A drone's compass and satellite receiver ride on a thin mast that folds flat for transport. This part joins the mast to its hinge. Heights are from the hinge pin's axis, mast upright.

- Fork below: 12 mm across, top at +4 with a 0.3 mm chamfer. Its slot is 4 mm wide with a floor at −4. One end is round and closed 4.05 mm from the pin; the other is open, and the mast folds that way by 90°.
- The slot must stop the mast both upright and flat.
- Pin: 2 mm, fixed in the fork.
- A hand-turned M10 × 1 aluminium sleeve, threaded for 13.5 mm, screws down on the fork's top to lock. It must rise 6.5 mm to free the hinge without coming off.
- Mast: 4 mm carbon rod, bonded.
- Mast and receiver, 65 g, may see 2 g sideways at +150.
- Because of the compass, at most 0.1 g of magnetic metal. 2,000 a year.

Brass is non-magnetic and runs well against an aluminium sleeve. It is turned, then milled for the tongue, and nickel-plated; 5 µm of nickel weighs about 0.05 g.

The tongue is 3.9 mm thick and 8 wide, with rounded edges that fit the slot's closed end. Upright, one edge rests there; flat, the other lies on the floor 4 mm below the pin. Below the pin the tongue shrinks to a ball end of 3 mm radius. A square tail would swing into the closed end and jam the fold.

The threaded body starts at a shoulder 7.2 mm above the pin. The fork's top corner is 7.05 mm from the pin, so the body passes it when folded.

The M10 thread runs to +22. Locked, it engages the sleeve for nearly 10 mm, and lifting the sleeve by 6.5 mm keeps it engaged.

A 4.1 mm socket, 10 deep, takes the rod and its glue. The load is small: 1.3 N × 0.15 m = 0.19 N m.

The part in CadQuery (millimetres):

```python
"""Mast pivot."""

import math
import cadquery as cq

CONE = math.tan(math.radians(31))  # a 118 degree drill point
FORK_D = 12
FORK_H = 17
HINGE_PIN_D = 2
TONGUE = (3.9, 8)
MAST_THREAD = 10
PIVOT_SHOULDER, PIVOT_TOP, SOCKET_DEPTH = 7.2, 23, 10  # from the pin
TAIL_R = 3  # the tongue ends in a ball round the pin, which swings clear of the slot's end
MAST_PIVOT = [(TAIL_R, 0), (TONGUE[1] / 2, 1), (TONGUE[1] / 2, PIVOT_SHOULDER), (4.4, PIVOT_SHOULDER), (MAST_THREAD / 2, 7.8), (MAST_THREAD / 2, 22.3), (4.3, PIVOT_TOP), (0, PIVOT_TOP)]
MAST_SOCKET = 4.1


def drilled(d, mouth, depth):
    """Half section of a blind hole on the z axis, with the drill's point; a negative depth runs down."""
    return cq.Workplane("XZ").polyline([(0, mouth), (d / 2, mouth), (d / 2, mouth + depth), (0, mouth + depth + math.copysign(d / 2 * CONE, depth))]).close()


pivot = (
    cq.Workplane("XZ")
    .moveTo(0, -TAIL_R)
    .threePointArc((TAIL_R * math.sqrt(0.5), -TAIL_R * math.sqrt(0.5)), MAST_PIVOT[0])
    .polyline(MAST_PIVOT[1:], includeCurrent=True)
    .close()
    .revolve(360, (0, 0, 0), (0, 1, 0))
)
socket = drilled(MAST_SOCKET, PIVOT_TOP, -SOCKET_DEPTH).revolve(360, (0, 0, 0), (0, 1, 0))
around_tongue = (
    cq.Workplane("XY", origin=(0, 0, PIVOT_SHOULDER))
    .circle(FORK_D)
    .slot2D(TONGUE[1] - 0.02, TONGUE[0], 90)
    .extrude(-FORK_H)
)
pin_hole = cq.Workplane("YZ").circle(HINGE_PIN_D / 2 + 0.015).extrude(FORK_D / 2, both=True)

result = pivot.cut(socket).cut(around_tongue).cut(pin_hole)
```
